- This cover closes the right flank, seen from the front, of an indoor robot between its front door and its rear panel.
- Datum: x = 0 at the outer face, inward positive; y = 0 at mid-length, rear positive; z = 0 at the lower edge.
- Door edge at y = −167.5, rear panel from y = 167.5 (3 mm thick), roof skirt from z = 679, also 3 mm thick.
- Upright 4 mm pins at x = 19: y = ±78, tips at z = 37; y = ±28, tips at z = 255 and 485.
- Frame top at z = 715, with M4 threads at x = 24, y = −25 and 72.
- Steel door carriers slide at x = 7 and deeper, between z = 57 and 663, from the front to y = −59. Their screw heads stand up to 2.4 mm proud.
- A rear upright offers a face at x = 18.5, y = 92 to 116.
- A lamp lens shows four slanted marks, 12 high, centred at z = 13: 14 long at y = −60, −26 and 8, 30 long at 66.
- Guests lean on it; the door must still run. Cleaned daily.
- 2,000 a year.

The panel needs a clean face and many fixing points behind it, so it is injection-moulded in ABS, 3 mm thick, 332 mm long and 678 high, and pulled sideways.

Six feet drop over the pins and hold the panel sideways. Two tongues pass behind the roof skirt, rest on the frame top and take the screws, so no screw shows. The holes in feet and tongues run across the pull; drilling them is simpler than slides in the mould.

The feet are 1.8 mm thick at the root, 60% of the wall, and 1.3 mm at the tip; at the wall's full 3 mm they would leave sink marks on the face. The tongues' ends run 23 mm along the pull and would drag in the mould without draft, so each of their faces there leans by 0.5°, which takes off 0.2 mm at the tip. That leaves 0.14 mm between tongue and frame top at the screws, which they close as they are tightened.

Ribs 8 and 9 mm deep stiffen the area behind the carriers. In front of y = −56 there is no room for them. Three low skids stand there instead, 1.3 mm off the carriers and clear of their screws, so a panel that is leant on slides on smooth steel.

Four pads stop 0.3 mm short of the rear upright and pass a push into the frame. Four laps, 7 mm long, reach behind the rear panel and keep that seam level. The lower edge leans in by 8 mm, with the four light marks cut through it.

The part in FreeCAD (millimetres):

```python
"""Right panel, drawn in its place on the robot: x = 0 is the robot's middle and z = 0 the floor.
The outer face lies at x = 210, with inward toward -X, and the lower edge at z = 233; y is as in the brief."""

import math
import FreeCAD as App
import Part
from FreeCAD import Vector

HALF_W = 210
WALL = 3
SLOT_TOP = 233
SILL_TOP = 269
BEVEL_TOP, BEVEL = 260, 8
SIDE_Y, SIDE_TOP = 166, 911
MARK_Z, MARKS = 246, [(-60, 14), (-26, 14), (8, 14), (66, 30)]      # y and length of each flank mark
SKID_Y, LAP_Z, LAP = (-161, -122, -86), (390, 530, 660, 800), (7, 40)      # side panels' skids, and their laps behind the rear panel
LINER_WALL = 3.5
BEARER = (20, 370, 4.5)
UNDER_FLOOR = LINER_WALL + BEARER[2]
LOWER_FLOOR = SILL_TOP
THIN = 1.5
DECK_T, TOP_T = 3, 3
DECK_TOP = LOWER_FLOOR - UNDER_FLOOR
DECK_Z = DECK_TOP - DECK_T
UPRIGHT = 684
MID_Z = DECK_TOP + UPRIGHT / 2
TOP_Z = DECK_TOP + UPRIGHT
FRAME_Y = -106
SIDE_PIN_X, SIDE_PIN_Y, SIDE_LUG_X, SIDE_LUG_Y = 191, 78, 186, (-25, 72)
STAY_Z, STAY_HALF, STAY_PIN_Y = (MID_Z - 115, MID_Z + 115), 12, 28
CARRIAGE_H = 10
DOOR_BOSS = 4
LEG_X = HALF_W - WALL - DOOR_BOSS - THIN      # inner face of the upper door carrier's leg, which lies on the carriages
SIDES = (1, -1)


def across(axis, at, u, v):
    """Point (u, v) of the plane that crosses the axis at the given place."""
    return {"X": Vector(at, u, v), "Y": Vector(u, at, v), "Z": Vector(u, v, at)}[axis]


def along(axis):
    return Vector(*(float(axis == a) for a in "XYZ"))


def outline(axis, at, points):
    """Closed wire through the points (u, v) or (u, v, corner radius)."""
    corners = [across(axis, at, p[0], p[1]) for p in points]
    ends, arcs = [], []
    for i, corner in enumerate(corners):
        radius = points[i][2] if len(points[i]) == 3 else 0
        if not radius:
            ends.append((corner, corner))
            arcs.append(None)
            continue
        back = (corners[i - 1] - corner).normalize()
        ahead = (corners[(i + 1) % len(corners)] - corner).normalize()
        half = back.getAngle(ahead) / 2
        reach = radius / math.tan(half)
        start, end = corner + back * reach, corner + ahead * reach
        middle = corner + (back + ahead).normalize() * (radius / math.sin(half) - radius)
        ends.append((start, end))
        arcs.append(Part.Arc(start, middle, end).toShape())
    edges = []
    for i, arc in enumerate(arcs):
        if arc:
            edges.append(arc)
        edges.append(Part.LineSegment(ends[i][1], ends[(i + 1) % len(ends)][0]).toShape())
    return Part.Wire(edges)


def rect(u0, u1, v0, v1):
    return [(u0, v0), (u1, v0), (u1, v1), (u0, v1)]


def centred(w, h, u=0, v=0):
    return rect(u - w / 2, u + w / 2, v - h / 2, v + h / 2)


def prism(axis, a, b, points):
    return Part.Face(outline(axis, a, points)).extrude(along(axis) * (b - a))


def tapered(axis, a, b, first, second):
    return Part.makeLoft([outline(axis, a, first), outline(axis, b, second)], True, True)


def flank(inset, top):
    """Section of a side panel's face, from the foot of its bevel up."""
    return [(HALF_W - BEVEL - inset, SLOT_TOP), (HALF_W - inset, BEVEL_TOP, 30 - inset), (HALF_W - inset, top)]


def mark(y, length):
    """A slanted flank mark."""
    a, h = length / 2, 6
    return [(y - a - 2, MARK_Z - h, 1.5), (y + a - 2, MARK_Z - h, 1.5), (y + a + 2, MARK_Z + h, 1.5), (y - a + 2, MARK_Z + h, 1.5)]


SIDE_FEET = [(s * y, z + 6) for y, z in [(SIDE_PIN_Y, DECK_Z), *[(STAY_PIN_Y, z - STAY_HALF) for z in STAY_Z]] for s in SIDES]


def make_right_panel():
    inner, lug = HALF_W - WALL, TOP_Z + TOP_T
    panel = prism("Y", -SIDE_Y, SIDE_Y, flank(0, SIDE_TOP) + flank(WALL, SIDE_TOP)[::-1])
    for y, length in MARKS:
        panel = panel.cut(prism("X", 190, HALF_W + 1, mark(y, length)))
    for y in (-42, 55, 158):                       # ribs, clear of the door carriers
        panel = panel.fuse(prism("Z", 290, 890, [(inner + 1, y - 0.9), (inner + 1, y + 0.9), (inner - 9, y + 0.65), (inner - 9, y - 0.65)]))
    for z in (300, 390, *[z + 1.5 for y, z in SIDE_FEET[2::2]], 600, 800, 880):
        panel = panel.fuse(prism("Y", -56, 158, [(inner + 1, z - 0.9), (inner + 1, z + 0.9), (inner - 8, z + 0.65), (inner - 8, z - 0.65)]))
    for y in SKID_Y:                               # a panel that is leant on rides on the carrier, clear of its screws
        panel = panel.fuse(prism("Z", 290, 900, [(inner + 1, y - 1), (inner + 1, y + 1), (inner - 2.7, y + 0.8), (inner - 2.7, y - 0.8)]))
    panel = panel.removeSplitter()
    for z in LAP_Z:                                # pads that bear on the rear upright, and laps behind the rear panel
        panel = panel.fuse(tapered("X", inner + 1, LEG_X - CARRIAGE_H + 0.3, centred(2, 40, -FRAME_Y, z), centred(1.4, 20, -FRAME_Y, z)))
        panel = panel.fuse(prism("Z", z - LAP[1] / 2, z + LAP[1] / 2, [
            (inner + 1, SIDE_Y - 2), (inner + 1, SIDE_Y), (inner - 0.5, SIDE_Y), (inner - 0.8, SIDE_Y + LAP[0]),
            (inner - 2.5, SIDE_Y + LAP[0]), (inner - 2.5, SIDE_Y - 2)]))
    for y in SIDE_LUG_Y:                           # tongues that rise behind the cap and lie on the top plate
        panel = panel.fuse(prism("Y", y - 14, y + 14, [
            (inner + 1, SIDE_TOP), (inner - 2, SIDE_TOP), (inner - 2, lug + WALL, 2.5), (inner - 5, lug + WALL),
            (inner - 5, SIDE_TOP - WALL), (inner + 1, SIDE_TOP - WALL - 0.1)]))
        # their ends have 0.5 degrees of draft on every face
        panel = panel.fuse(tapered("X", inner - 5, SIDE_LUG_X - 7, rect(y - 14, y + 14, lug, lug + WALL),
                                   rect(y - 13.8, y + 13.8, lug + 0.2, lug + WALL - 0.2)))
    for y, z in SIDE_FEET:                         # feet that drop over the pins of deck and stays, as thin at the root as the ribs
        panel = panel.fuse(tapered("X", inner + 1, SIDE_PIN_X - 7, rect(y - 11, y + 11, z + 0.6, z + 2.4), rect(y - 7, y + 7, z + 0.85, z + 2.15)))
        panel = panel.cut(Part.makeCylinder(4.5 / 2, WALL + 2, Vector(SIDE_PIN_X, y, z - 1)))
    for y in SIDE_LUG_Y:
        panel = panel.cut(Part.makeCylinder(4.5 / 2, WALL, Vector(SIDE_LUG_X, y, lug)))
    return panel.removeSplitter()


result = make_right_panel()
Part.show(result)
```
